A benchtop centrifuge of 20.4 kg needs a floor plate, 1,000 a year, that carries everything inside and closes the cabinet below. In mm right of and behind the spindle's axis, it takes rubber feet (M5) at ±135, −170 and 160; three chamber legs (M4) at ±146, ±45 and ±45, 54; the front panel's brackets (M4) at ±159, −218 and −200; a control board (M3) at ±75, −200 and −110; earth leads at five points and a capacitor. The cover comes down over it with inner faces at ±171.5, rear returns reaching in to ±155, and inward M4 studs at −150, 10 mm above the plate's underside; the rear panel's inner face lies at 206 with M4 screws at ±100, also 10 mm up, and the bowed front panel's inner face, of 1,099 mm radius, starts at −243.5.

The plate passes up to 20.4 × 9.81 = 200 N to its feet, about 50 N each. It is laser cut and bent from 1.5 mm steel and powder coated, which at 1,000 a year needs no press tool.

Sides and rear turn up. These flanges stiffen the floor and also hold the cover and rear panel. The side legs' screws lie about 24 mm from them, so the flanges help to carry the weight to the feet.

The side flanges stand 0.2 mm clear of the cover. Each has an ear with a 4.5 mm slot, open at the top, so the cover's stud drops in as the cover comes down. The rear flange is 300 mm wide and ends 5 mm short of the cover's returns, which lie in the same plane. Its holes are 5.4 mm for pressed-in nuts, because 1.5 mm of sheet would hold only two M4 threads.

The front edge follows the bowed panel at about 0.5 mm. It stays flat, since a press brake folds only straight lines.

CAD program (CadQuery, mm):

```python
"""Base. The origin lies on the bench, under the spindle; the plate's underside is at z = 20."""

import cadquery as cq

T = 1.5  # sheet; every bend's inner radius is one thickness
HALF = 173
REAR = 206
BOTTOM = 20
FLOOR, INSIDE = BOTTOM + T, HALF - T - 0.2
PANEL_T = 1
PANEL_FRONT = -244.5
BOW = 1100
BASE_STUD, LIP = (-150, 30), 14
FEET = [(x, y) for x in (-135, 135) for y in (-170, 160)]
SILL_SCREWS = [(x, 30) for x in (-100, 100)]
FRONT_SCREWS = [(x, y) for x in (-159, 159) for y in (-218, -200)]
EARTH_STUDS, CAPACITOR = ((135, 110), (-25, 125), (115, -125), (-125, 110), (62, -78)), (70, -45)
LEG_X = 134
CROSS_LEG_Y = 66
LEG_FOOT = 146
LEG_FEET = [(x, y) for x in (-LEG_FOOT, LEG_FOOT) for y in (-45, 45)] + [(x, CROSS_LEG_Y + LEG_X - LEG_FOOT) for x in (-45, 45)]
BOARD = (0, -155)
BOARD_HOLES = [(x, y) for x in (-75, 75) for y in (-45, 45)]
STANDOFFS = [(BOARD[0] + x, BOARD[1] + y) for x, y in BOARD_HOLES]
X, Y, Z = cq.Vector(1, 0, 0), cq.Vector(0, 1, 0), cq.Vector(0, 0, 1)


def flange(edge, out, up, width, length, t=T):
    """A bend and its leg. edge: the middle of the sheet's edge, on the inner face; out: away from the sheet; up: the side that it bends to."""
    s = 0.5**0.5
    return (
        cq.Workplane(cq.Plane(origin=edge, xDir=out, normal=out.cross(up)))
        .moveTo(0, -t)
        .threePointArc((2 * t * s, t - 2 * t * s), (2 * t, t))
        .lineTo(2 * t, t + length)
        .lineTo(t, t + length)
        .lineTo(t, t)
        .threePointArc((t * s, t - t * s), (0, 0))
        .close()
        .extrude(width / 2, both=True)
    )


edge, start = INSIDE - 2 * T, -186
front = PANEL_FRONT + PANEL_T + 0.5
corner = front + BOW - (BOW**2 - edge**2) ** 0.5

base = (
    cq.Workplane("XY", origin=(0, 0, BOTTOM))
    .moveTo(-edge, REAR - 2 * T)
    .lineTo(-edge, corner)
    .threePointArc((0, front), (edge, corner))
    .lineTo(edge, REAR - 2 * T)
    .close()
    .extrude(T)
    .edges("|Z")
    .edges("<Y")
    .fillet(3)
)
for places, d in ((FEET, 6.4), (LEG_FEET + FRONT_SCREWS, 4.5), (STANDOFFS, 4.2), ([*EARTH_STUDS, CAPACITOR], 4)):
    base = base.copyWorkplane(cq.Workplane("XY", origin=(0, 0, FLOOR))).pushPoints(places).hole(d)

for side in (-1, 1):
    base = base.union(flange((side * edge, (start + REAR - 8) / 2, FLOOR), X * side, Z, REAR - 8 - start, LIP - 2 * T))
    # an ear, slotted for the cover's stud
    ear = cq.Workplane("XY").box(T, 24, 10).translate((side * (INSIDE - T / 2), BASE_STUD[0], BOTTOM + LIP))
    base = base.union(ear)
slots = (
    cq.Workplane("YZ")
    .center(BASE_STUD[0], BASE_STUD[1] + 10)
    .slot2D(20 + 4.5, 4.5, 90)
    .extrude(HALF, both=True)
)
base = base.cut(slots)

base = base.union(flange((0, REAR - 2 * T, FLOOR), Y, Z, 300, LIP + 1))
screws = cq.Workplane("XZ", origin=(0, REAR, 0)).pushPoints(SILL_SCREWS).circle(2.7).extrude(2 * T)
base = base.cut(screws)

result = base
```
